- Holds four posing wires down on the palm plate of an artificial hand, just behind the knuckles.
- Datum: the plate's origin; x toward the fingertips, y toward the little finger.
- The wires have soft coats of 4.3 mm and cross at (54.7, -24.1), (53.7, -10.4), (47.5, 5.8) and (40.7, 17.3), fanning from -13° to +7° off x.
- Tapping screws of 2.2 mm, with 4.2 mm heads, stand midway between neighbouring wires. Their bosses end 0.1 mm below the tops of the coats.
- Each wire can lever on the clamp with 0.42 N m, up or down.
- Soft foam is moulded over everything and moves a little in use.
- 1,500 a year.

One strip over all four wires needs only three screws. It follows the stagger of the knuckles, so every wire is clamped at nearly the same distance behind its joint.

I give it 12 mm along the wires. A wire levering with 0.42 N m then pushes with about 420 / 12 = 35 N at the strip's edge. The outer wires lie nearly 7 mm beyond the last screw, and in 1.2 mm stainless 304 that bends the strip to some 115 MPa at the screw hole, well below yield. It ends 2.3 mm past the outer wires' centres, just enough to cover their coats between the rounded corners.

The piece is flat, so it is laser cut with no tool to pay for. The holes are 2.4 mm for the 2.2 mm screws. A cut edge would chafe both coat and foam, so the corners have a 3 mm radius and tumbling rounds the rim to 0.3 mm.

The part in OpenSCAD (millimetres):

```openscad
// Palm tie. x and y are the plate's; z = 0 is the strip's underside, at the tops of the coats, 4.3 mm above the plate's origin.

$fn = 96;
eps = 0.01;

// index, middle, ring, little
GROOVES = [  // from each wire's hook to its knuckle
    [[6.5, -13], [80.5, -30]],
    [[10, -5.5], [81, -13.5]],
    [[10, 5.5], [75, 6]],
    [[10, 13.5], [67, 20.5]],
];
NOSE_BACK = [19, 20, 20, 19];  // the plate ends this far behind a knuckle, clear of where the foam folds
NOSE_RIM = 1.5;
TIE_W = 12;
TIE_T = 1.2;
TIE_END = 2.3;
TIE_CORNER = 3;
TIE_HOLE_D = 2.4;
TIE_EDGE = 0.3;  // tumbled round
EDGE_STEPS = 8;

function unit(v) = v / norm(v);

// The middle of its tie, along a groove.
function tie_at(finger) = -NOSE_BACK[finger] - NOSE_RIM - TIE_W / 2;

// A place beside a groove, seen from above the plate.
function spot(finger, along, across = 0) =
    let (hook = GROOVES[finger][0], end = GROOVES[finger][1], u = unit(end - hook))
    end + along * u + across * [-u.y, u.x];

// Across the four fingers' grooves, this far ahead of the tie's middle, and so far past the outer two.
function tie_row(along, past = 0) =
    let (sides = [-1, 0, 0, 1])
    [for (i = [0:3]) spot(i, tie_at(i) + along, sides[i] * past)];

// The arc that rounds corner p between a and b, on a counterclockwise outline moved inward by inset.
function corner_arc(a, p, b, r, inset) =
    let (
        d1 = unit(p - a),
        d2 = unit(b - p),
        n1 = [d1.y, -d1.x],
        n2 = [d2.y, -d2.x],
        turn = atan2(cross(d1, d2), d1 * d2),
        s = sign(turn),
        centre = p - s * r * (n1 + n2) / (1 + n1 * n2),
        start = atan2(n1.y, n1.x),
        steps = max(2, ceil(abs(turn) * $fn / 360))
    )
    [for (k = [0:steps])
        let (angle = start + turn * k / steps)
        centre + (s * r - inset) * [cos(angle), sin(angle)]];

// A band that follows the row of knuckles.
function tie_outline(width, past, corner, inset = 0) =
    let (
        front = tie_row(width / 2, past),
        back = tie_row(-width / 2, past),
        points = concat(front, [for (i = [3:-1:0]) back[i]]),
        n = len(points)
    )
    [for (i = [0:n - 1])
        each corner_arc(points[(i + n - 1) % n], points[i], points[(i + 1) % n], corner, inset)];

// One between each two fingers.
function screw_spots() =
    let (row = tie_row(0))
    [for (i = [0:2]) (row[i] + row[i + 1]) / 2];

// The band, with its upper and lower rims rounded.
module rounded_band() {
    levels = concat(  // inset and height
        [for (k = [0:EDGE_STEPS])
            let (a = 90 * k / EDGE_STEPS)
            [TIE_EDGE * (1 - sin(a)), TIE_EDGE * (1 - cos(a))]],
        [for (k = [EDGE_STEPS:-1:0])
            let (a = 90 * k / EDGE_STEPS)
            [TIE_EDGE * (1 - sin(a)), TIE_T - TIE_EDGE * (1 - cos(a))]]
    );
    rings = [for (level = levels)
        [for (p = tie_outline(TIE_W, TIE_END, TIE_CORNER, level[0])) [p.x, p.y, level[1]]]];
    n = len(rings[0]);
    last = len(rings) - 1;

    polyhedron(
        points = [for (ring = rings) each ring],
        faces = concat(
            [[for (i = [0:n - 1]) i]],
            [[for (i = [n - 1:-1:0]) last * n + i]],
            [for (k = [0:last - 1], i = [0:n - 1])
                let (a = k * n + i, b = k * n + (i + 1) % n)
                each [[a, a + n, b + n], [a, b + n, b]]]
        ),
        convexity = 4
    );
}

// A strip that follows the row of knuckles, and clamps the four finger wires by their coats.
module palm_tie() {
    difference() {
        rounded_band();
        for (p = screw_spots())
            translate([p.x, p.y, -eps])
                cylinder(d = TIE_HOLE_D, h = TIE_T + 2 * eps);
    }
}

palm_tie();
```
